On each side of a tracked beach tractor, a spring pulls the idler wheel outward to tension the track. Design the piece that this spring bears on; it also carries one end of the idler's two guide bars. We need 80 a year.

Heights are above the hull floor, distances from the machine's centre plane. The spring, 36 mm across, sits round an M16 bolt at height 30, distance 195. Bar bushes, 23 mm outside, go at heights 28 and 94, distance 239. The battery tub's wall is at 147. The 3 mm side wall, outer face at 220, ends against this piece and is 70 high there. A switch pod fills the space above height 76, out to 220. A sand cover lies at 256, held here by M6 screws at heights 49 and 73.

The spring pushes with up to 3.7 kN, toward the side wall's end. The bars add 2.4 kN sideways. Salt water and sand reach everything.

One flat plate can do both jobs if it reaches from the tub out past the side wall. I laser cut it from 10 mm S235 and weld it to floor, tub and side wall, whose end edge backs it against the spring.

Taken as a beam over the 70 mm between tub and side wall, 3.7 kN at the bolt gives about 55 N m. Beside the 20 mm bolt hole 43 mm of height remains, so the stress is near 77 MPa, before the floor weld helps.

The inboard part stops at 48 to 70 mm high, under the pod. Outboard, the plate rises beside the pod with a 2 mm gap and carries both bush seats. These are reamed after welding, in line with the lug at the bars' other end, because weld shrinkage would otherwise bind the bars. The program draws them finished, at 23 mm; the laser cuts them to 22 mm, so that the reamer has metal to take.

The cover's M6 threads go into the outer edge. They sit between the bush seats, with 7.1 mm of steel left to each.

CAD program (build123d, mm):

```python
"""Abutment. The second guide lug. It reaches in to the tub, and the spring bears on it.

x is the distance from the machine's centre plane, y the height above the ground; the hull floor's top lies at y = 90.
"""

from build123d import *

SIDES = (-1, 1)
UP = (Align.CENTER, Align.CENTER, Align.MIN)
DOWN = (Align.CENTER, Align.CENTER, Align.MAX)
WALL = 3
FLOOR_Z, FLOOR_T = 86, 4
FLOOR_TOP = FLOOR_Z + FLOOR_T
HULL_HALF = 220
INSIDE_HALF = HULL_HALF - WALL
TUB_HALF = 147
TRACK_T = 42
IDLER_D = 218
IDLER_Z = TRACK_T + IDLER_D / 2
GUIDE_Y = 239
GUIDE_STEP = 33
GUIDE_BARS_Z = [IDLER_Z + s * GUIDE_STEP for s in SIDES]
GUIDE_BUSH = (20.1, 23, 16.5, 30)  # bore as pressed in, outside, length, flange
GUIDE_T = 10
ABUTMENT_TOP = 160
ROD_HOLE = 20
GUIDE_OUT = 256
GUIDE_HALF = 51
GUIDE_SCREWS_Z, GUIDE_SCREW_DEPTH = [IDLER_Z + s * 12 for s in SIDES], 12
SPRING_Y = 195
SPRING_Z = 120
SPRING_D = 36


def outline(points, plane=Plane.XY):
    """A closed sketch through corners (x, y), or (x, y, radius) where the corner is round."""
    with BuildSketch() as sketch:
        Polygon(*[p[:2] for p in points], align=None)
        for x, y, radius in (p for p in points if len(p) == 3):
            fillet(sketch.vertices().sort_by_distance((x, y, 0))[0], radius)
    face = sketch.face()
    return plane * (face if face.normal_at().Z > 0 else -face)


def along_x(x, y=0, z=0):
    return Plane((x, y, z), x_dir=(0, 1, 0), z_dir=(1, 0, 0))


def guide_holes():
    """The seats of a lug's two bushes, and the holes in its outer edge, tapped M6 for the sand cover."""
    with BuildPart() as holes:
        with Locations([(GUIDE_Y, z) for z in GUIDE_BARS_Z]):
            Cylinder(GUIDE_BUSH[1] / 2, GUIDE_T, align=UP)
        with Locations([along_x(GUIDE_OUT, z, GUIDE_T / 2) for z in GUIDE_SCREWS_Z]):
            Cylinder(6 / 2, GUIDE_SCREW_DEPTH, align=DOWN)
            Cylinder(5 / 2, GUIDE_SCREW_DEPTH + 3, align=DOWN)
    return holes.part


top, beside_pod, holes = IDLER_Z + GUIDE_HALF, HULL_HALF + 2, guide_holes()
with BuildPart() as plate:
    extrude(outline([(TUB_HALF, FLOOR_TOP), (HULL_HALF, FLOOR_TOP), (GUIDE_OUT, IDLER_Z - GUIDE_HALF, 10), (GUIDE_OUT, top, 10), (beside_pod, top, 10),
                     (beside_pod, ABUTMENT_TOP, 2), (INSIDE_HALF, ABUTMENT_TOP), (TUB_HALF, SPRING_Z + SPRING_D / 2)]), GUIDE_T)
    with Locations((SPRING_Y, SPRING_Z)):
        Hole(ROD_HOLE / 2)
    add(holes, mode=Mode.SUBTRACT)

result = plate.part
```
